Where a busway section ends, its bars run on for 100 mm into a joint pack. An earthed plate on each side flanks them and closes the housing's end.

- Datum: the centre of the housing's end face, x across, y outward, z up. The other side is a mirror image.
- The pack needs the plates' inner faces at x ±37.5, as far as y 100.
- The neutral's outer face is at x 29 and must keep 8 mm to the plate.
- The insulated stack, 22 wide and 60.8 high, leaves through the middle of the end face.
- Beside it, cover the open end of the housing's side channel, from its web at x 14.4 outward, to within 1 mm. Sealant follows.
- End blocks flush with the end face span z 35 to 55, above and below. Each has a 4.9 hole at x 18, z ±45; their heights vary by a few tenths.
- The plate must bond to the blocks, but carries no rated fault current.
- Stay within the housing's height of 116.
- 12,000 a year.

One angle does both jobs: a blade beside the bars, and a root flange across the housing's end. At 12,000 a year it suits a progressive die. The sheet is 1.5 mm 5052-H32, which takes a bend with an inside radius of 1.5, and tin keeps its seat on the blocks conductive.

The blade is 100 long and 108 high, with its free corners rounded to 9. Its thickness lies outside the 37.5 line, so the neutral keeps 37.5 - 29 = 8.5 mm.

The flange is 38.5 wide, which leaves 1 mm between the two plates of a pair. A notch 64 high clears the bars and ends at x 15. That is 4 mm from the insulated stack and 0.6 from the channel's web, a slit that sealant can bridge.

The two rivet holes are slots, 4.9 x 5.7, upright, to take up the blocks' heights. The plate is the same above and below its middle, so turning it over gives the other hand, and one die makes all four.

The model, in FreeCAD:

```python
"""Guard plate. The root flange lies on y = 0 and reaches toward -x; the blade's outer face lies on x = 0 and runs toward -y.

The brief's datum lies at x = -39 here, and its outward y is -y.
"""

import math

import FreeCAD as App
import Part
from FreeCAD import Vector

HEIGHT = 116
HOUSING_L = 500
OVERALL_L = 700
WALL = 3
RAIL_RISE = 23  # beyond the floor
CHANNEL_H = HEIGHT - 2 * (RAIL_RISE + WALL)
BLOCK_H = 20
BLOCK_RISE = CHANNEL_H / 2 + WALL + BLOCK_H / 2  # from the bars' axis to a block's middle
GUARD_X = 39
GUARD_L = (OVERALL_L - HOUSING_L) / 2
GUARD_H = 108
GUARD_T = 1.5
GUARD_BEND_R = GUARD_T
GUARD_CORNER_R = 9
GUARD_GAP = 1
NOTCH_X = 15
NOTCH_R = 1
POP_X = 18
POP_SLOT = 5.7
POP_HOLE = 4.9
TOL = 0.01


def slot(x, z):
    """A pop rivet's slot through the flange, long along z."""
    r = POP_HOLE / 2
    half = (POP_SLOT - POP_HOLE) / 2
    a = Vector(x - r, 0, z - half)
    b = Vector(x - r, 0, z + half)
    c = Vector(x + r, 0, z + half)
    d = Vector(x + r, 0, z - half)
    wire = Part.Wire([
        Part.LineSegment(a, b).toShape(),
        Part.Arc(b, Vector(x, 0, z + half + r), c).toShape(),
        Part.LineSegment(c, d).toShape(),
        Part.Arc(d, Vector(x, 0, z - half - r), a).toShape(),
    ])
    return Part.Face(wire).extrude(Vector(0, -GUARD_T, 0))


reach = GUARD_X - GUARD_GAP / 2

# The angle's profile, with both bend radii about one centre
bend = GUARD_BEND_R + GUARD_T
outer = -bend + bend * math.sqrt(0.5)
inner = -bend + GUARD_BEND_R * math.sqrt(0.5)
z0 = -GUARD_H / 2
p1 = Vector(-reach, 0, z0)
p2 = Vector(-bend, 0, z0)
p3 = Vector(0, -bend, z0)
p4 = Vector(0, -GUARD_L, z0)
p5 = Vector(-GUARD_T, -GUARD_L, z0)
p6 = Vector(-GUARD_T, -bend, z0)
p7 = Vector(-bend, -GUARD_T, z0)
p8 = Vector(-reach, -GUARD_T, z0)
angle = Part.Wire([
    Part.LineSegment(p1, p2).toShape(),
    Part.Arc(p2, Vector(outer, outer, z0), p3).toShape(),
    Part.LineSegment(p3, p4).toShape(),
    Part.LineSegment(p4, p5).toShape(),
    Part.LineSegment(p5, p6).toShape(),
    Part.Arc(p6, Vector(inner, inner, z0), p7).toShape(),
    Part.LineSegment(p7, p8).toShape(),
    Part.LineSegment(p8, p1).toShape(),
])
guard = Part.Face(angle).extrude(Vector(0, 0, GUARD_H))

# The blade's free corners
guard = guard.makeFillet(GUARD_CORNER_R, [
    e for e in guard.Edges
    if e.CenterOfMass.y < -GUARD_L + TOL and abs(e.CenterOfMass.z) > GUARD_H / 2 - TOL
])

# half of the throat that the bars pass
notch = Part.makeBox(2 * NOTCH_X, GUARD_T, CHANNEL_H,
                     Vector(-GUARD_X - NOTCH_X, -GUARD_T, -CHANNEL_H / 2))
notch = notch.makeFillet(NOTCH_R, [
    e for e in notch.Edges if abs(e.CenterOfMass.y + GUARD_T / 2) < TOL
])
slots = [slot(POP_X - GUARD_X, z) for z in (-BLOCK_RISE, BLOCK_RISE)]
guard = guard.cut(notch.multiFuse(slots)).removeSplitter()

# The corners at the flange's free end
guard = guard.makeFillet(NOTCH_R, [
    e for e in guard.Edges
    if e.CenterOfMass.x < -reach + TOL and abs(e.CenterOfMass.y + GUARD_T / 2) < TOL
])

result = guard
Part.show(result)
```
